The robot's column is a 20 x 40 mm slotted aluminium profile that stands on a 4 mm plate, held only by two screws up into its end. A push on the head rocks it fore and aft, across its thin side. Brace that foot, with one part on each narrow side.

Datum: the line where the profile's side meets the plate, at mid-width; x runs outward, y fore and aft, z up. The side is 20 mm wide, with a 6 mm slot down the middle that takes M4 slot nuts. The plate has M4 threads at x 13, y ±26, and reaches to x 33, y ±40. Screw heads 9.5 mm across stand on it at x 26, y ±22. The worst push gives 12.6 N m at the foot, so count on 6.3 N m per part. Dry, indoors. 300 a year.

The moment acts along the plate, so the part needs width in y more than reach in x. I bend it from 2 mm aluminium sheet, laser-cut: an upright against the profile and a foot on the plate.

The foot is 68 mm wide. One screw pulls against the far edge 60 mm away: 6.3 N m / 0.06 m = 105 N. That bends the foot over about 9 mm between bend and screw, some 70 MPa across 20 mm of sheet, well under the alloy's yield. The foot stops at x 20, 1.25 mm short of the neighbouring screw heads.

The upright is 80 mm tall, with its slot screws at z 24 and 68. Over those 44 mm the moment becomes about 143 N at each, which the clamped M4 joint holds. Above z 14 the sheet tapers from 68 mm to the profile's own 20, since the moment fades toward the top.

CAD program (build123d, mm):

```python
"""Gusset."""

from functools import cache
from build123d import *

X = (1, 0, 0)
Y = (0, 1, 0)
Z = (0, 0, 1)
BELOW = (Align.CENTER, Align.CENTER, Align.MAX)
CUT, KEEP = Mode.SUBTRACT, Mode.INTERSECT
CLEAR = {2: 2.4, 3: 3.4, 4: 4.5, 5: 5.5, 8: 8.4}
BRACKET_T = 2
SPINE_CELL = 20
SPINE_FACE = SPINE_CELL / 2
GUSSET_W, GUSSET_H, GUSSET_FOOT, GUSSET_HOLES, GUSSET_FEET = 68, 80, 20, (24, 68), ((13, -26), (13, 26))


def at(x, y, z, up=Z, along=None):
    """A place whose z points along up."""
    return Plane((x, y, z), x_dir=along or (Y if abs(up[0]) > 0.9 else X), z_dir=up).location


def outline(points):
    """A polygon of (x, y, corner radius)."""
    turn = sum(a[0] * b[1] - a[1] * b[0] for a, b in zip(points, [*points[1:], points[0]]))
    with BuildSketch() as sketch:
        Polygon(*[p[:2] for p in (points if turn > 0 else points[::-1])], align=None)
        for x, y, r in points:
            if r:
                fillet(sketch.vertices().sort_by_distance((x, y, 0))[0], r)
    return sketch.sketch


def symmetric(half, inset=0):
    with BuildSketch() as sketch:
        add(outline([*half, *[(-x, y, r) for x, y, r in half[::-1]]]))
        if inset:
            offset(amount=-inset)
    return sketch.sketch


def drills(places, d, depth=None):
    """What holes take away: blind below each place, or through a wall on both sides of it."""
    with BuildPart() as holes:
        with Locations(*places):
            Cylinder(d / 2, depth, align=BELOW) if depth else Cylinder(d / 2, 12)
    return holes.part


def strip(line, t, width):
    """Sheet bent along a middle line in XZ, at an inner radius of its thickness."""
    with BuildPart() as sheet:
        with BuildSketch(Plane.XZ):
            with BuildLine():
                FilletPolyline(*line, radius=1.5 * t)
            trace(line_width=t)
        extrude(amount=width / 2, both=True)
    return sheet.part


@cache
def make_gusset():
    """Its back, which meets the spine, lies on x = 0."""
    t = BRACKET_T
    with BuildPart() as gusset:
        add(strip([(t / 2, GUSSET_H), (t / 2, t / 2), (GUSSET_FOOT, t / 2)], t, GUSSET_W))
        fillet(gusset.edges().filter_by(Axis.Z).group_by(Axis.X)[-1], 3)
        extrude(Plane.YZ * symmetric([(GUSSET_W / 2, 0, 0), (GUSSET_W / 2, 14, 5), (SPINE_FACE, GUSSET_H, 5)]), amount=GUSSET_FOOT, mode=KEEP)
        add(drills([at(0, 0, z, X) for z in GUSSET_HOLES] + [at(x, y, 0) for x, y in GUSSET_FEET], CLEAR[4]), mode=CUT)
    return gusset.part


result = make_gusset()
```
